The rod joins an air piston to the cross pin that works two gripper jaws. Measure from the pin axis toward the piston, with the jaws closed. The pin is a hardened 4 x 14 mm dowel, and the jaws' arms pass on either side of the centre plane, 5.5 mm apart, reaching 6 mm behind the pin. A bronze bush of 8 mm bore runs from 12.5 to 20.5 mm, followed by a rubber lip seal. The piston's 8 mm socket ends at 57.8 mm, and an M4 screw through it enters the rod by 6.5 mm. Ahead of the pin, a fixed bridge lies 9.6 mm away, and the rod moves 3.2 mm toward it. One arm alone may take the full 465 N, 4.75 mm off centre. Coolant can reach the front end. Make 800 a year.

A lip seal wants a fine, hard surface that coolant won't rust, so I take 420 stainless bar, hardened and tempered. The ends are turned, the tang is milled and the diameter is ground centreless to 7.96 mm, which leaves 0.04 mm in the bush.

The front is flattened to a 5 mm tang, so each arm has 0.25 mm beside it. The tang runs 7 mm back from the pin, past the arms' reach. The nose stops 4.5 mm ahead of the pin and still clears the bridge by 1.9 mm at full stroke.

The pin hole is 0.01 mm under the dowel for a press fit. It is the weakest section: 465 N over 17 mm² plus 2,210 N mm over 12.2 mm³ gives about 210 MPa, against a yield of 600 MPa.

The piston end has a long lead-in so that it doesn't cut the seals, and an M4 thread with 7 mm of full depth.

The model, in FreeCAD:

```python
"""Piston rod."""

import math
import FreeCAD as App
import Part
from FreeCAD import Vector

LEAD_IN = 0.3
DRILL_POINT = 118
STEEL_PRESS = 0.01
PITCH = {3: 0.5, 4: 0.7, 5: 0.8}  # ISO metric coarse
TAP_LEAD, TAP_ROOM = 2.2, 1.6  # pitches: from the full thread to the tap's tip, and on to the end of the drilling
BORE_DEPTH = 52.5
SEAL_LEAD, SEAL_LEAD_ANGLE = 0.5, 30
PIVOT_Z = -15
DRIVE_PIN_D = 4
PIN_RISE = 0.6
ROD_D, ROD_PLAY, ROD_NOSE = 8, 0.04, 4.5
TANG_T, TANG_BACK = 5, 7
SOCKET_DEPTH, ROD_THREAD = 7.5, 7
PISTON_L = 16
BUMPER_T = 1.5
BUMPER_SINK = 0.9
DRIVE_PIN_Z = PIVOT_Z + PIN_RISE
PISTON_Z = BORE_DEPTH - BUMPER_T + BUMPER_SINK - PISTON_L
ROD_END = PISTON_Z + SOCKET_DEPTH - DRIVE_PIN_Z
SEAL_LEAD_L = SEAL_LEAD / math.tan(math.radians(SEAL_LEAD_ANGLE))
DOWN = Vector(0, 0, -1)


def drilled_hole(d, depth):
    """A blind hole with its drill point, down from the origin."""
    hole = Part.makeCylinder(d / 2, depth, Vector(0, 0, 0), DOWN)
    point = Part.makeCone(d / 2, 0, d / 2 / math.tan(math.radians(DRILL_POINT / 2)), Vector(0, 0, -depth), DOWN)
    return hole.fuse(point)


def chamfered_hole(d, depth):
    hole = Part.makeCylinder(d / 2, depth, Vector(0, 0, 0), DOWN)
    sink_r = d / 2 + LEAD_IN
    return hole.fuse(Part.makeCone(sink_r, 0, sink_r, Vector(0, 0, 0), DOWN))


def tap_depths(d, thread):
    """How deep the tap's tip and the drill go for that length of full thread."""
    return thread + TAP_LEAD * PITCH[d], thread + (TAP_LEAD + TAP_ROOM) * PITCH[d]


def tapped_hole(d, thread):
    tapped, drilled = tap_depths(d, thread)
    return chamfered_hole(d, tapped).fuse(drilled_hole(d - PITCH[d], drilled))


r = (ROD_D - ROD_PLAY) / 2
# The piston end has a lead-in for the seals, and bottoms in the piston's socket
profile = Part.makePolygon([
    Vector(0, 0, -ROD_NOSE),
    Vector(r - LEAD_IN, 0, -ROD_NOSE),
    Vector(r, 0, LEAD_IN - ROD_NOSE),
    Vector(r, 0, ROD_END - SEAL_LEAD_L),
    Vector(r - SEAL_LEAD / 2, 0, ROD_END),
    Vector(0, 0, ROD_END),
    Vector(0, 0, -ROD_NOSE),
])
rod = Part.Face(profile).revolve(Vector(0, 0, 0), Vector(0, 0, 1), 360)
# Tang, with the press hole for the drive pin
for x in (TANG_T / 2, -TANG_T / 2 - ROD_D):
    rod = rod.cut(Part.makeBox(ROD_D, ROD_D, 2 * TANG_BACK, Vector(x, -ROD_D / 2, -TANG_BACK)))
pin_hole = chamfered_hole(DRIVE_PIN_D - STEEL_PRESS, TANG_T)
pin_hole.Placement = App.Placement(Vector(TANG_T / 2, 0, 0), App.Rotation(Vector(0, 1, 0), 90))
rod = rod.cut(pin_hole)
rod = rod.cut(tapped_hole(4, ROD_THREAD).translated(Vector(0, 0, ROD_END)))

result = rod
Part.show(result)
```
